Fingers must be kept from the mesh of a pinion and a large ring gear under a robot's turning plate. The pinion is 57 mm across its tips. The ring's axis lies 202.5 mm away, and its tips have a radius of 180 mm. From the flat platform that carries the guard, the pinion's teeth start 4 mm up and the plate's underside passes at 33 mm. The ring's teeth reach from 5 to 26 mm, and above them the ring steps back to a radius of 171 mm. The gearbox is held by four screws on a 52 mm circle, with heads 9.5 mm across. One of them lies on the line to the ring, within 2 degrees. Two M4 threads are ready 25 mm from the pinion's axis, at 133 degrees to one side of that line and 137 to the other. The yearly number is 400.

A cup round the pinion, open only toward the ring, does the job if its wall runs on a little way along the ring's teeth. Its inside radius is 32 mm, 3.5 mm off the pinion's tips. The wall is 3 mm and the height 30 mm, which leaves 3 mm under the moving plate. The open side is cut along a radius of 184 mm about the ring's axis, so each edge ends 4 mm from the teeth, too near for a fingertip. Above the teeth a slot 7 mm high stays open under the plate. With a plain cup the mesh would begin 12 mm behind the edge, where ISO 13857 asks for 20 mm. So each end of the wall runs on by 10 mm along the 184 mm radius, 3 mm thick and at full height, which makes it 21.5 mm.

The base is 3 mm thick and stays 1 mm under the pinion. It has a 28 mm hole for the shaft and 10.5 mm holes that drop over the gearbox's screw heads. The screw nearest the ring falls in the open side. Two countersunk M4 screws hold the guard, with their heads below the pinion.

I print it in PA12 powder. At 400 a year, with no load but a stray hand, that spares a mould for a shape with a curved cut.

CAD program (CadQuery, mm):

```python
"""Pinion guard. A cup round the turn pinion, whose wall runs on at both ends, 4 mm from the tips of the ring's teeth."""

import math
import cadquery as cq

MODULE = 3
RING_TEETH = 118
TURN_AT = 227
TURN_PINION_TEETH = 17
CUP_R, CUP_T, CUP_H, CUP_GAP, CUP_SCREW_R = 32, 3, 30, 4, 25
CUP_REACH = 38  # from the line between the two axes to each end of the wall; the mesh begins at 16.5, and ISO 13857 asks for 20 more
CLEAR = {3: 3.4, 4: 4.5, 5: 5.5, 6: 6.6, 8: 9, 10: 11}


def sin(a):
    return math.sin(math.radians(a))


def cos(a):
    return math.cos(math.radians(a))


def polar(r, a, centre=(0, 0)):
    return centre[0] + r * cos(a), centre[1] + r * sin(a)


def circle_of(pcd, count, phase=0):
    return [polar(pcd / 2, phase + k * 360 / count) for k in range(count)]


TURN_AXIS = polar(MODULE * (RING_TEETH + TURN_PINION_TEETH) / 2, TURN_AT)
RING_TIP_R = MODULE * (RING_TEETH + 2) / 2


def sunk_d(size):
    return round(2.24 * size + 0.4, 2)


def ring_disc(r):
    """A disc about the ring's axis, as high as the cup."""
    return cq.Workplane("XY").center(-TURN_AXIS[0], -TURN_AXIS[1]).circle(r).extrude(CUP_H)


TURN_BOLTS, CUP_BOLTS = circle_of(52, 4, 45), [polar(CUP_SCREW_R, a) for a in (180, 270)]

floor = cq.Workplane("XY").circle(CUP_R + CUP_T).circle(14).extrude(CUP_T)
wall = cq.Workplane("XY").circle(CUP_R + CUP_T).circle(CUP_R).extrude(CUP_H)

# the wall's ends run on along the ring; the cut for the ring then leaves them CUP_T thick
reach = (
    cq.Workplane("XY")
    .transformed(rotate=(0, 0, TURN_AT))
    .rect(2 * CUP_R, 2 * CUP_REACH)
    .extrude(CUP_H)
)
ends = (
    ring_disc(RING_TIP_R + CUP_GAP + CUP_T)
    .intersect(reach)
    .cut(cq.Workplane("XY").circle(CUP_R + CUP_T / 2).extrude(CUP_H))
)

result = (
    floor.union(wall)
    .union(ends)
    .cut(ring_disc(RING_TIP_R + CUP_GAP))
    .copyWorkplane(cq.Workplane("XY", origin=(0, 0, CUP_T)))
    .pushPoints(TURN_BOLTS)
    .hole(10.5)
    .pushPoints(CUP_BOLTS)
    .cskHole(CLEAR[4], sunk_d(4), 90)  # ISO 10642, with the head 0.2 under the face
)
```
